Design the housing of a robot's elbow joint, 300 a year. Joint axis z and arm axis x cross at the datum.

**Gear end, z = −77.** The gear is 110 mm across and reaches to −43. The motor's flange, as wide, reaches to −39. Twelve M4 screws on a 102 mm circle clamp both, 5.6 kN each, and reach −27. A 3 mm dowel stands at 15° on that circle. The motor behind is 88 mm across and goes in from this end. A sealing ring, 110.7 mm across and 4 wide, sits at the mouth.

**Arm end, x = 71.** A spigot, 105.9 mm across and 12 long, slims to 104.8 at its O-ring. Ten radial M4 × 10 countersunk screws hold it, 5.4 mm from the face, every 36° from +y, that one moved 6° toward +z. A rubber band covers them.

**Other end.** A plastic cap on four M3 screws at (47, ±27) and (−43, ±47).

Wires pass from the motor space into the arm. Motor and drive need cooling. A hard stop loads the gear end with 212 N·m about z and bends the arm end with about 250 N·m; IP54.

Two crossing rooms, with undercuts behind the socket and below the cap's screw bosses, call for sand casting, on one core in A356. It is heat treated to T6, then bores, faces, grooves and rim are milled. Walls are 4 mm in a 120 mm barrel.

The gear's bore ends at a ledge with a 92 mm opening, which lets the motor pass with 2 mm to spare. The ledge is 12 mm thick, three diameters of M4 thread for the 5.6 kN.

The back stands out by 16 mm, so six cooling grooves, 6 mm deep, leave a full wall behind them. The rim slants from z = 38 at the back to 63 above the arm.

A hard stop bends the arm end with 250 N·m, and the worst radial screw carries 2 × 250 / (10 × 0.053) = 940 N. Counterbores sink the heads by 2 mm, nearer to the spigot, so the shanks are sheared and hardly bent. The socket narrows behind the screw holes, so the O-ring passes them without being cut.

The part in CadQuery (millimetres):

```python
"""Medium housing."""

import math
import cadquery as cq

RING_SCREWS = 12
LEAD = 0.5  # lead-in chamfer
GEAR_FIT = 0.04
PITCH = {2.5: 0.45, 3: 0.5, 4: 0.7, 5: 0.8, 6: 1}
TAP_DRILL = {2.5: 2.05, 3: 2.5, 4: 3.3, 5: 4.2, 6: 5}
CLEAR = {2.5: 2.9, 3: 3.4, 4: 4.5, 5: 5.5, 6: 6.6}
SUNK = 2.24  # ISO 10642: head over thread
WALL = 4
PORT_STEP, BAND = 0.5, 1  # the port is this much slimmer than the barrel; depth of the band's seat over its screws
BAND_LIP, LIP_HEIGHT = 0.7, 0.4  # keeps the band from walking off the port's end
PORT_SCREWS = 10
PORT_WELL = {3: 6.8, 4: 9}  # in a thick wall a counterbore brings the port screw's head close to the spigot, so that its shank is sheared and hardly bent
ODD_SCREW = 6  # one port screw stands so many degrees off its step, so that a spigot goes on one way only
FRAME_PIN_ANGLE = 15
FRAME_PIN_HOLE = 3.2
FRAME_PIN_DEPTH = 5
GROOVES, BULGE_EDGE, BULGE_DRAFT = 6, 5, 3
CAP_SCREW_IN = 5.5
CAP_BOSS = 5
CAP_SPOT = 6.4
CAP_SPOT_DEPTH = 1.5
CAP_GRIP = 6
CAP_THREAD = 7
SLIDE_RING = 4
SLIDE_SEAT = 0.5
SEAL_STEP, SEAL_LAND, SEAL_RAMP = 0.5, 2.7, 0.9  # a socket narrows behind its screw holes, so the O-ring passes them free and is squeezed on a ramp of 29 degrees

# The origin is where the axes of joint and port cross; the cap is at +z, the port at +x.
r = 60  # barrel
out = 77  # to the output face
top = 74  # to the cap's crown
port = 71  # to the port's face
bulge = 16  # the finned back stands out this far
low = 54  # and ends this far below the origin
rim = (38, 63)  # height of the slanted rim at the back and at the port
groove = (4.8, 2.3, 8, 6)  # width, corner, pitch, depth
side_screws = 120  # angle of the cap's side screws on the bulge
bolt = 4  # thread of port and gear screws
socket = 12  # depth of the port's socket
sink = 2  # the port screw's head lies this far under the band's seat
gear_r = 55
gear_length = 34
ring_circle = 51
spline_height = 9
ring_screw = 40  # length through the outer ring
stator = 76  # outside
frame_flange = 4

back = -r - bulge
groove_floor = back + groove[3]
port_r = r - PORT_STEP
band_r = port_r - BAND
head_r = band_r - sink
band = port - r - 0.1
screw_depth = round(SUNK * bolt / 2 + BAND_LIP + LIP_HEIGHT / 2, 1)
spigot = gear_r - 2
seal_r = spigot - SEAL_STEP
gear_bore = gear_r + GEAR_FIT
seat = gear_length - out + frame_flange
ledge = spline_height + 1 + ring_screw - out  # tapped through, as far as the gear's screws reach
ledge_r = stator / 2 + 8


def rim_z(x):
    return rim[0] + (x - back) * (rim[1] - rim[0]) / (r - back)


def polar(r, angle):
    return r * math.cos(math.radians(angle)), r * math.sin(math.radians(angle))


def cap_screws():
    """Each cap screw's spot face in the housing."""
    x, y = polar(r - CAP_SCREW_IN, side_screws)
    half = [polar(r - CAP_SCREW_IN, 30), (x - bulge, y)]
    return [(x, side * y, round(rim_z(x) - CAP_SPOT_DEPTH, 1)) for x, y in half for side in (1, -1)]


def turned(rows):
    """Rows of (r, z), revolved about z."""
    return cq.Workplane("XZ").polyline(rows).close().revolve(360, (0, 0), (0, 1))


def to_port(piece):
    return piece.rotate((0, 0, 0), (0, 1, 0), 90)


def housing_skin():
    """Barrel, finned back and port as one solid, up to the slanted rim."""
    high, tip = top + 10, -low - r * math.tan(math.radians(BULGE_DRAFT))
    flank = cq.Workplane("YZ", origin=(-bulge, 0, 0))
    sides = (
        flank.polyline([(0, tip), (r, -low), (r, high), (-r, high), (-r, -low)]).close()
        .extrude(bulge)
        .edges("|X").edges(">>Z[1]").fillet(BULGE_EDGE)
    )
    rear = (
        flank.polyline([(0, tip), (r, -low), (r, high), (0, high)]).close()
        .revolve(180, (0, 0), (0, 1))
        .edges("%CIRCLE").edges("<Z").fillet(BULGE_EDGE)
    )
    barrel = (
        cq.Workplane("XY", origin=(0, 0, -out)).circle(r).extrude(high + out)
        .rotate((0, 0, 0), (0, 0, 1), 180)
    )
    port_barrel = to_port(cq.Workplane("XY").circle(port_r).extrude(port))
    x0, x1 = back - 10, port + 10
    above_rim = (
        cq.Workplane("XZ")
        .polyline([(x0, rim_z(x0)), (x1, rim_z(x1)), (x1, high + 10), (x0, high + 10)]).close()
        .extrude(2 * r, both=True)
    )
    return sides.union(rear).union(barrel).union(port_barrel).cut(above_rim)


def plan(z0, z1):
    """The motor space's outline, flat behind the fins, from z0 up to z1."""
    inside = r - WALL
    return (
        cq.Workplane("XY", origin=(-bulge / 2, 0, z0))
        .slot2D(bulge + 2 * inside, 2 * inside)
        .extrude(z1 - z0)
        .intersect(
            cq.Workplane("XY", origin=(groove_floor + WALL, 0, z0))
            .box(3 * r, 3 * r, z1 - z0, centered=(False, True, False))
        )
    )


def housing_room():
    """The cored room: motor space, pocket behind the fins, port and neck."""
    floor, far = port - socket, 10
    wide, narrow, corner = port_r - WALL, spigot - WALL, 3
    room = to_port(
        cq.Workplane("XZ")
        .moveTo(0, 0)
        .lineTo(wide, 0)
        .lineTo(wide, floor - WALL - corner)
        .tangentArcPoint((wide - corner, floor - WALL), relative=False)
        .lineTo(narrow, floor - WALL)
        .lineTo(narrow, port + far)
        .lineTo(0, port + far)
        .close()
        .revolve(360, (0, 0), (0, 1))
    )
    gear_wall = cq.Workplane("XY", origin=(0, 0, ledge - out)).circle(gear_r + WALL).extrude(out)
    room = room.cut(gear_wall).union(plan(ledge, top + far))

    pocket = (
        plan(WALL - low, ledge)
        .cut(gear_wall)
        .intersect(cq.Workplane("XY").box(4 * r, 1.3 * r, 4 * r))
        .edges("|Z").edges(">Y or <Y").fillet(3)
    )
    neck = turned([
        (0, ledge + 1), (ledge_r, ledge + 1), (ledge_r, seat), (gear_bore, seat),
        (gear_bore, -out - far), (0, -out - far),
    ]).rotate((0, 0, 0), (0, 0, 1), 180)
    room = room.union(pocket).union(neck)

    for x, y, z in cap_screws():
        toward = math.degrees(math.atan2(y, x if x > 0 else x + bulge))
        dx, dy = polar(CAP_BOSS, toward)
        boss = (
            cq.Workplane("XY", origin=(x + dx, y + dy, z - CAP_THREAD - WALL))
            .slot2D(4 * CAP_BOSS, 2 * CAP_BOSS, toward)
            .extrude(top + 2 * far)
        )
        room = room.cut(boss)
    return room


def socket_cutter():
    """What is machined out of a port whose face is z = 0: the socket, the band's seat and the countersunk holes."""
    cutter = turned([
        (0, 0), (spigot + LEAD, 0), (spigot, -LEAD),
        (spigot, SEAL_LAND + SEAL_RAMP - socket), (seal_r, SEAL_LAND - socket), (seal_r, -socket),
        (0, -socket),
    ])
    band_seat = turned([
        (band_r + LIP_HEIGHT, 0), (r + 1, 0), (r + 1, -band),
        (band_r, -band), (band_r, -BAND_LIP), (band_r + LIP_HEIGHT, -BAND_LIP),
    ])
    cutter = cutter.union(band_seat)

    head, hole, through = SUNK * bolt / 2, CLEAR[bolt] / 2, spigot - head_r - 1
    well, well_top = PORT_WELL[bolt] / 2, sink + LIP_HEIGHT
    screw = (
        turned([(0, well_top), (well, well_top), (well, well - head), (hole, hole - head), (hole, through), (0, through)])
        .rotate((0, 0, 0), (0, 1, 0), 90)
        .translate((head_r, 0, -screw_depth))
    )
    for k in range(PORT_SCREWS):
        angle = 90 + 360 * k / PORT_SCREWS + ODD_SCREW * (k == 0)
        cutter = cutter.union(screw.rotate((0, 0, 0), (0, 0, 1), angle))
    return cutter


piece = housing_skin().cut(housing_room())

# cooling grooves
piece = piece.cut(
    cq.Workplane("XY", origin=(groove_floor - bulge / 2, 0, -out))
    .rarray(1, groove[2], 1, GROOVES)
    .rect(bulge, groove[0])
    .extrude(out + top)
    .edges("|Z").fillet(groove[1])
)

piece = piece.cut(to_port(socket_cutter().translate((0, 0, port))))

mouth = gear_r + SLIDE_SEAT
piece = piece.cut(turned([
    (0, -out), (mouth + LEAD, -out), (mouth, LEAD - out), (mouth, SLIDE_RING - out), (0, SLIDE_RING - out),
]))
piece = piece.cut(
    cq.Workplane("XY", origin=(0, 0, seat))
    .polarArray(ring_circle, 0, 360, RING_SCREWS)
    .circle(bolt / 2)
    .extrude(ledge - seat)
)
# a blind hole, with the drill's point
frame_pin = turned([
    (0, 0), (FRAME_PIN_HOLE / 2, 0), (FRAME_PIN_HOLE / 2, FRAME_PIN_DEPTH),
    (0, FRAME_PIN_DEPTH + 0.3 * FRAME_PIN_HOLE),
])
piece = piece.cut(frame_pin.translate((*polar(ring_circle, FRAME_PIN_ANGLE), seat)))

# spot face and blind tapped hole: the thread, the tap drill beyond it, and its point
core, deep = TAP_DRILL[3] / 2, CAP_THREAD + 2 * PITCH[3]
cap_hole = turned([
    (0, CAP_GRIP), (CAP_SPOT / 2, CAP_GRIP), (CAP_SPOT / 2, 0), (3 / 2, 0), (3 / 2, -CAP_THREAD),
    (core, -CAP_THREAD), (core, -deep), (0, -deep - 0.6 * core),
])
for place in cap_screws():
    piece = piece.cut(cap_hole.translate(place))

result = piece
```
